- Needed: 200 a year, four to each wheelchair.
- Each holds one point of a plastic mudguard away from a frame tube.
- Datum: the outermost line of the frame tube, which is steel, 25 mm in diameter, and level or nearly upright.
- Mudguard: 3 mm thick, inner face 18 mm outward from the datum, with a 6.6 mm hole. It reaches up to 137 mm outward from the datum and 64 mm above the studs' axes.
- An M6 × 12 screw with a 1.6 mm washer holds the guard from outside.
- The turning tyre begins 41 mm from the datum.
- Load: a hand's push of 200 N on the guard, in any direction.
- Wet mud; the guard comes off for cleaning.

A spacer with a thread in it is all that the guard needs, so I saw 12 mm bright bar of S235 into 18 mm lengths and weld them to the tube. Bright bar is round and smooth enough as it comes.

The 18 mm length puts the end face exactly where the guard's inner face lies. Guard, washer and screw head add about 8 mm, which leaves about 15 mm to the tyre.

The hole is blind. It is tapped M6, 12 mm deep, after welding. The screw uses 12 - 3 - 1.6 = 7.4 mm of that.

At 12 mm across, 3 mm of wall remains round the thread. A push of 200 N has its longest lever at the guard's outer edge, at most √(137² + 64²) = 151 mm. If one stud took it all, that would be 30 N m at the weld, about 178 MPa. S235 yields at 235 MPa, so the stud holds.

CAD program (build123d, mm):

```python
"""Fender stud."""

from build123d import *

STUD_D = 12
STUD_LONG = 18
STUD_THREAD = 12
PITCH = {3: 0.5, 4: 0.7, 5: 0.8, 6: 1, 8: 1.25, 10: 1.5, 12: 1.75}
UP = (Align.CENTER, Align.CENTER, Align.MIN)


def outline(points, radius=0):
    """A closed polygon with rounded corners."""
    if sum(a[0] * b[1] - a[1] * b[0] for a, b in zip(points, [*points[1:], points[0]])) < 0:
        points = points[::-1]
    with BuildSketch() as flat:
        Polygon(*points, align=None)
        if radius:
            fillet(flat.vertices(), radius)
    return flat.sketch


def turned(profile):
    """A piece of revolution about Z from (diameter, z) corners."""
    with BuildPart() as piece:
        with BuildSketch(Plane.XZ):
            add(outline([(d / 2, z) for d, z in profile]))
        revolve(axis=Axis.Z)
    return piece.part


def tapped(d, depth, pitch=None):
    """The room of a blind tapped hole, from z = 0 down; it is drilled three pitches deeper."""
    pitch = pitch or PITCH[d]
    core = round(d - pitch, 1)
    return turned([(0, 0), (d, 0), (d, -depth), (core, -depth), (core, -depth - 3 * pitch), (0, -depth - 3 * pitch - 0.3 * core)])


with BuildPart() as stud:
    Cylinder(STUD_D / 2, STUD_LONG, align=UP)
    with Locations((0, 0, STUD_LONG)):
        add(tapped(6, STUD_THREAD), mode=Mode.SUBTRACT)

result = stud.part
```
